Children will fly this 17.6 g toy quadcopter into walls; each propeller needs a guard on its outboard side. Datum: motor axis, floor z = 0, x outboard, mm.

- Blades sweep 31 diameter between z 22 and 24.5.
- A flat wall met squarely at 1 m/s (8.8 mJ, peak about 3.3 N inward) must not reach them.
- Mount on the motor's cap: 7.9 diameter at z 15.6, top z 18.3, with a 98° window facing outboard and 34° windows at ±138°.
- A post beside it, top z 14.6 at x = 5.5, has a hole for a 1.2 screw. The arm's ridge lies at z 14.3, 4.8 inboard.
- The next motors are 42.4 away, at 135° either side of outboard, with guards of their own.
- Stay within 32 of the axis and below z 30.
- Replaceable at home with the propeller off.
- 800,000 a year.

The guard has to give way without breaking, so it is moulded in PA6 and built as a spring: a bow on two struts. The bow's outer face is 25.2 mm from the axis, so a wall has 9.7 mm to travel before it meets the blade tips. A full hoop of that size would strike the next guard, as half the motor spacing is 21.2 mm. The bow therefore spans 101° and ends in balls, which leave no sharp tips.

The struts run level more than 5 mm under the blades, then bend up outside them. They are upright ovals, 1.35 × 2 mm, deepest in the direction in which a bump bends them.

Three ribs on a 7.86 mm circle centre the ring on the cap, and two keys at the window's jambs stop it turning. A lug takes the screw at x = 5.5. A push of 3.3 N, 9.1 mm above the ring, presses the inboard heel onto the arm; screw and heel each carry about 2.9 N. The mould parts along the struts' centre line.

CAD program (CadQuery, mm):

```python
"""Guard."""

import math
import cadquery as cq

LEAD_IN = 0.3
CLEAR_D = 1.4
GUARD_SCREW_AT = 5.5  # outboard of the motor
CAP_WINDOWS = [(0, 98), (138, 34), (-138, 34)]  # bearing from outboard, width in degrees
GRIP_BEARINGS = (60, 180, -60)  # on the cap's three legs: ribs grip the motor inside them, and the guard's ribs outside
POST_TOP = 14.6
RING_D, RING_W, RING_H, RING_Z = 9.6, 0.9, 1.25, 15.6  # on its centre line
RING_RIB_D, RING_GRIP = 1, 7.86  # three ribs are a push fit on the cap; the circle on their crests
KEY_W, KEY_FROM, KEY_PLAY = 0.9, 3.4, 0.15  # a key beside each jamb of the cap's outboard window
LUG_D, LUG_TOP, WEB_T, WEB_REACH = 3.2, 16.4, 1.5, 6.2
HEEL_ARC, HEEL_T, HEEL_Z = 26, 0.75, 14.35  # over the arm, inboard
STRUT_W, STRUT_H, STRUT_ANGLE, STRUT_BEND, STRUT_RISE = 1.35, 2, 37, 5.5, 65  # an upright oval that runs out round at the bow
STRUT_INSET, STRUT_DROP = 0.7, 0.45  # its top, from the bow's centre line
BOW_R, BOW_Z, BOW_W, BOW_T, BOW_TILT = 24.2, 24.7, 2.2, 1, 30
BOW_FULL, BALL_ANGLE, BALL_D = 41, 50.5, 1.85  # degrees to which the bow keeps its section; the ball at its end
BOW_END = [(BOW_FULL, BOW_W, BOW_T), (44, 2, 1), (46.5, 1.6, 1), (49.2, 0.85, 0.8)]  # degrees, width, thickness
PIP_ANGLE, PIP_D, PIP_OUT = 46, 0.8, 0.65  # on the outer edge, near each end


def polar(radius, degrees):
    return radius * math.cos(math.radians(degrees)), radius * math.sin(math.radians(degrees))


def upright(degrees):
    """The plane through the Z axis at that bearing: its X is the radius, its Y the height."""
    return cq.Plane((0, 0, 0), (*polar(1, degrees), 0), (*polar(1, degrees - 90), 0))


def strut_line():
    """Radius and height of a strut's root, of the corner that its bend rounds, and of its top at the bow's inner edge."""
    top = (BOW_R - STRUT_INSET, BOW_Z - STRUT_DROP)
    return (RING_D / 2 - 0.2, RING_Z), (top[0] - (top[1] - RING_Z) / math.tan(math.radians(STRUT_RISE)), RING_Z), top


def guard_strut():
    """A strut at bearing 0: level under the blades, then bent up and tapered to the bow."""
    root, corner, top = strut_line()
    setback = STRUT_BEND * math.tan(math.radians(STRUT_RISE / 2))  # from the corner to each end of the bend
    dx, dz = polar(setback, STRUT_RISE)
    bend_end = (corner[0] + dx, corner[1] + dz)
    line = (
        cq.Workplane("XZ")
        .moveTo(*root)
        .lineTo(corner[0] - setback, corner[1])
        .tangentArcPoint(bend_end, relative=False)
        .wire()
    )
    level = cq.Workplane("YZ", origin=(root[0], 0, root[1])).ellipse(STRUT_W / 2, STRUT_H / 2).sweep(line)

    ux, uz = polar(1, STRUT_RISE)
    rise = (
        cq.Workplane(cq.Plane((bend_end[0], 0, bend_end[1]), (0, 1, 0), (ux, 0, uz)))
        .ellipse(STRUT_W / 2, STRUT_H / 2)
        .workplane(offset=math.dist(bend_end, top))
        .circle(STRUT_W / 2)
        .loft()
    )
    tip = cq.Workplane(cq.Plane((top[0], 0, top[1]), (0, 1, 0), (ux, 0, uz))).sphere(STRUT_W / 2, angle1=0)
    return level.union(rise).union(tip)


def guard_bow():
    """An oval band, its outer edge raised, that tapers past a pip to a neck and a ball at each end."""
    sections = [
        cq.Workplane(upright(angle)).moveTo(BOW_R, BOW_Z).ellipse(width / 2, thick / 2, rotation_angle=BOW_TILT).val()
        for angle, width, thick in BOW_END
    ]
    ball = cq.Workplane(
        cq.Plane((*polar(BOW_R, BALL_ANGLE), BOW_Z), (*polar(1, BALL_ANGLE + 90), 0), (0, 0, 1))
    ).sphere(BALL_D / 2)
    out, up = polar(PIP_OUT, BOW_TILT / 2)
    pip = cq.Workplane(upright(PIP_ANGLE)).moveTo(BOW_R + out, BOW_Z + up).sphere(PIP_D / 2)
    end = cq.Workplane(obj=cq.Solid.makeLoft(sections)).union(ball).union(pip)
    return (
        cq.Workplane(upright(-BOW_FULL))
        .moveTo(BOW_R, BOW_Z)
        .ellipse(BOW_W / 2, BOW_T / 2, rotation_angle=BOW_TILT)
        .revolve(2 * BOW_FULL, (0, 0, 0), (0, 1, 0))
        .union(end)
        .union(end.mirror("XZ"))
    )


strut, bow = guard_strut(), guard_bow()

# ring round the motor cap
ring = (
    cq.Workplane("XZ")
    .moveTo(RING_D / 2, RING_Z)
    .ellipse(RING_W / 2, RING_H / 2)
    .revolve(360, (0, 0, 0), (0, 1, 0))
)

# lug
lug = (
    cq.Workplane("XY", origin=(0, 0, POST_TOP))
    .moveTo(GUARD_SCREW_AT, 0)
    .circle(LUG_D / 2)
    .extrude(LUG_TOP - POST_TOP)
    .cut(cq.Workplane("XY").circle((RING_D - RING_W) / 2 - 0.1).extrude(2 * LUG_TOP))
)

# web from the lug to the struts
web = (
    cq.Workplane("XY", origin=(0, 0, RING_Z))
    .polyline([
        (0, 0),
        polar(WEB_REACH, -STRUT_ANGLE),
        (GUARD_SCREW_AT + LUG_D / 2 - 0.3, 0),
        polar(WEB_REACH, STRUT_ANGLE),
    ])
    .close()
    .extrude(WEB_T / 2, both=True)
    .cut(cq.Workplane("XY").circle(RING_D / 2 - 0.1).extrude(2 * RING_Z))
)

# ribs that centre it on the cap, and keys that clock it
ribs = (
    cq.Workplane("XY", origin=(0, 0, RING_Z))
    .pushPoints([polar((RING_GRIP + RING_RIB_D) / 2, bearing) for bearing in GRIP_BEARINGS])
    .circle(RING_RIB_D / 2)
    .extrude(RING_W / 2, both=True)
)
key = cq.Workplane("XY").box(RING_D / 2 - KEY_FROM, KEY_W, RING_W).edges("|Z").fillet(LEAD_IN)

# heel
heel_in, heel_out = (RING_D - HEEL_T) / 2, (RING_D + HEEL_T) / 2
heel_from, heel_to = 180 - HEEL_ARC / 2, 180 + HEEL_ARC / 2
heel = (
    cq.Workplane("XY", origin=(0, 0, HEEL_Z))
    .moveTo(*polar(heel_out, heel_from))
    .threePointArc(polar(heel_out, 180), polar(heel_out, heel_to))
    .tangentArcPoint(polar(heel_in, heel_to), relative=False)
    .threePointArc(polar(heel_in, 180), polar(heel_in, heel_from))
    .tangentArcPoint(polar(heel_out, heel_from), relative=False)
    .close()
    .extrude(RING_Z - HEEL_Z)
)

guard = ring.union(lug).union(web).union(ribs)
for side in (1, -1):
    guard = guard.union(
        key.translate(((KEY_FROM + RING_D / 2) / 2, -side * (KEY_W / 2 + KEY_PLAY), RING_Z))
        .rotate((0, 0, 0), (0, 0, 1), side * CAP_WINDOWS[0][1] / 2)
    )
guard = guard.union(heel)
for angle in (-STRUT_ANGLE, STRUT_ANGLE):
    guard = guard.union(strut.rotate((0, 0, 0), (0, 0, 1), angle))
guard = guard.union(bow)

result = (
    guard.copyWorkplane(cq.Workplane("XY", origin=(GUARD_SCREW_AT, 0, LUG_TOP)))
    .cskHole(CLEAR_D, CLEAR_D + 2 * LEAD_IN / 3, 60)
)
```
